When a line robot parks, it hangs from rollers on a level strip, and this part holds one end of such a roller and two side rollers that guide the strip's edge. From the main roller's axis (x along the strip, y outward from the strip's middle, z up), a 6002 bearing (15 × 32 × 9 mm) lies at y = 57 to 66, and the roller itself ends at y = 46. The fork that carries the part is 38 mm wide, with its top at z = −20, its outer face at y = 62 and M4 threads at x = ±14, z = −41 and −25.5. The side rollers, 20 mm across and 26.4 long, turn on upright 6 mm pins at x = ±37, y = 56, centred at z = −31.5. Each bearing lifts up to 270 N and each side roller takes 100 N; 240 parts a year, outdoors.

Bearing, pins and fork face have to stay in line with each other, so I mill all their seats into one piece of 6061 and anodise it. The upper part wraps the bearing with a radius of 21.5 mm, which leaves 5.5 mm of wall. The bearing goes in from outside against a shoulder with a 24 mm bore, which touches only its outer ring.

Below, a flange 7 mm thick lies on the fork's outer face. The upper part also rests on the fork's top, which sets the height while the four M4 screws are tightened; their heads are sunk 4 mm. On the strip the load pulls the block upward, away from that ledge, so the screws carry the 270 N, about 68 N each.

Two pairs of ears, 5 mm thick and 27 mm apart, hold the side rollers' pins at both ends. The pins are pressed into bores 0.02 mm under size.

The part in build123d (millimetres):

```python
"""Roller block."""

from functools import cache
from math import hypot
from build123d import *

def pair(half):
    return -half, half


def grid(first, second):
    return [(u, v) for u in first for v in second]


def middle(span):
    return (span[0] + span[1]) / 2


def size(span):
    return span[1] - span[0]


LEAD_IN = 0.5
PRESS = 0.02  # off the hole of a pressed m6 dowel: an undersize reamer
METRIC = {3: (0.5, 3.4, 5.5, 6.5), 4: (0.7, 4.5, 7, 8), 5: (0.8, 5.5, 8.5, 10), 6: (1, 6.6, 10, 11)}
B688 = (8, 16, 5)
B6800 = (10, 19, 5)
B6002 = (15, 32, 9)
B6809 = (45, 58, 7)
SEAT_688, SEAT_6800, SEAT_6002, SEAT_6809 = (round(sizes[1] - 0.01, 2) for sizes in (B688, B6800, B6002, B6809))  # M7
FORK_HALF = 62
FORK_TOP = 191
BLOCK_SCREWS = grid(pair(14), (170, 185.5))
TOP_ROLLER_Z = 211
ROLLER_BLOCK_Y, ROLLER_BLOCK_R, ROLLER_BLOCK_FOOT, TOP_BEARING_Y = (49, 69), 21.5, 161, 57
EARS_Z = ((161, 166), (193, 198))
EAR_R = 6
SIDE_ROLLER_AT = (37, 56)
SIDE_PIN = (6, 40)
ADD = Mode.ADD
CUT = Mode.SUBTRACT
WAYS = {"+x": (1, 0, 0), "-x": (-1, 0, 0), "+y": (0, 1, 0), "-y": (0, -1, 0), "+z": (0, 0, 1), "-z": (0, 0, -1)}


def spots(way, level, points=((0, 0),)):
    """Places on the face at level that looks along way. A point gives the other two coordinates, in the order x, y, z."""
    k = "xyz".index(way[1])
    return [Location(Plane((*p[:k], level, *p[k:]), x_dir=(0, 1, 0) if k == 0 else (1, 0, 0), z_dir=WAYS[way])) for p in points]


def outline(corners):
    """A sketch through corners (u, v) or (u, v, radius)."""
    with BuildSketch() as sketch:
        Polygon(*[c[:2] for c in corners], align=None)
        for radius in sorted({c[2] for c in corners if len(c) > 2}):
            wanted = [Vector(*c[:2]) for c in corners if c[2:] == (radius,)]
            fillet([v for v in sketch.vertices() if any((v.center() - w).length < 1e-4 for w in wanted)], radius)
    return sketch.sketch


def both_sides(half):
    """Corners of one half, followed by their mirror image."""
    return half + [(-c[0], *c[1:]) for c in reversed(half)]


def pad(u, v, radius=0):
    """A rectangle over two spans."""
    with BuildSketch() as sketch:
        with Locations((middle(u), middle(v))):
            RectangleRounded(abs(size(u)), abs(size(v)), radius) if radius else Rectangle(abs(size(u)), abs(size(v)))
    return sketch.sketch


def discs(d, points=((0, 0),)):
    with BuildSketch() as sketch:
        with Locations(*points):
            Circle(d / 2)
    return sketch.sketch


def prism(axis, sketch, span, mode=ADD):
    """Extrudes a sketch along an axis, over a span. It is drawn in the other two coordinates."""
    low, high = sorted(span)
    plane = {"x": Plane.YZ.offset(low), "y": Plane.XZ.offset(-high), "z": Plane.XY.offset(low)}[axis]
    extrude(plane * sketch, amount=high - low, dir=plane.z_dir, mode=mode)


def block(x, y, z, mode=ADD):
    prism("z", pad(x, y), z, mode)


def section(steps):
    """Half the section of a turned piece: (diameter, z), with a chamfer as third or a radius as fourth size."""
    corners = []
    for k, (d, z, *edge) in enumerate(steps):
        if len(edge) == 1:
            for other in steps[k - 1], steps[(k + 1) % len(steps)]:
                du, dv = (other[0] - d) / 2, other[1] - z
                corners.append((d / 2 + du * edge[0] / hypot(du, dv), z + dv * edge[0] / hypot(du, dv)))
        else:
            corners.append((d / 2, z, *edge[1:]))
    return outline(corners)


def turned(*steps, mode=ADD):
    revolve(Plane.XZ * section(steps), Axis.Z, mode=mode)


@cache
def cutter(*steps):
    with BuildPart() as part:
        turned((0, 0), *steps, (0, steps[-1][1]))
    return part.part


def sink(places, *steps):
    """Holes of one shape: (diameter, z) from the mouth down."""
    tool = cutter(*steps)
    with Locations(*places):
        add(tool, mode=CUT)


def drill(places, d, depth):
    sink(places, (d, 0), (d, -depth))


def counterbore(places, m, sunk, depth):
    _, hole, _, wide = METRIC[m]
    sink(places, (wide, 0), (wide, -sunk), (hole, -sunk), (hole, -depth))


def seat(places, d, depth):
    """A reamed or bored seat with its lead-in."""
    sink(places, (d + 2 * LEAD_IN, 0), (d, -LEAD_IN), (d, -depth))


def ear_outline():
    x, y = SIDE_ROLLER_AT
    return outline(both_sides([(ROLLER_BLOCK_R, ROLLER_BLOCK_Y[1]), (x + EAR_R, y + EAR_R / 2, EAR_R - 1), (x + EAR_R, y - EAR_R, EAR_R - 1), (ROLLER_BLOCK_R, y - EAR_R)]))


@cache
def make_roller_block():
    """Carries a bearing of the top (main) roller and two side rollers; its outer face looks toward +y.
    z = 0 lies 211 below the top roller's axis."""
    with BuildPart() as part:
        inside, outside = ROLLER_BLOCK_Y
        for span in EARS_Z:
            prism("z", ear_outline(), span)
        block(pair(ROLLER_BLOCK_R), (FORK_HALF, outside), (ROLLER_BLOCK_FOOT, FORK_TOP))
        block(pair(ROLLER_BLOCK_R), (inside, FORK_HALF), (ROLLER_BLOCK_FOOT, FORK_TOP), CUT)
        block(pair(ROLLER_BLOCK_R), ROLLER_BLOCK_Y, (FORK_TOP, TOP_ROLLER_Z))
        prism("y", discs(2 * ROLLER_BLOCK_R, [(0, TOP_ROLLER_Z)]).intersect(pad(pair(30), (TOP_ROLLER_Z, 2 * TOP_ROLLER_Z)))[0], ROLLER_BLOCK_Y)
        axis = spots("+y", outside, [(0, TOP_ROLLER_Z)])
        drill(axis, 24, size(ROLLER_BLOCK_Y))
        seat(axis, SEAT_6002, outside - TOP_BEARING_Y)
        counterbore(spots("+y", outside, BLOCK_SCREWS), 4, 4, outside - FORK_HALF)
        seat(spots("-z", EARS_Z[0][0], grid(pair(SIDE_ROLLER_AT[0]), SIDE_ROLLER_AT[1:])), SIDE_PIN[0] - PRESS, EARS_Z[1][1] - EARS_Z[0][0])
    return part.part


result = make_roller_block()
```
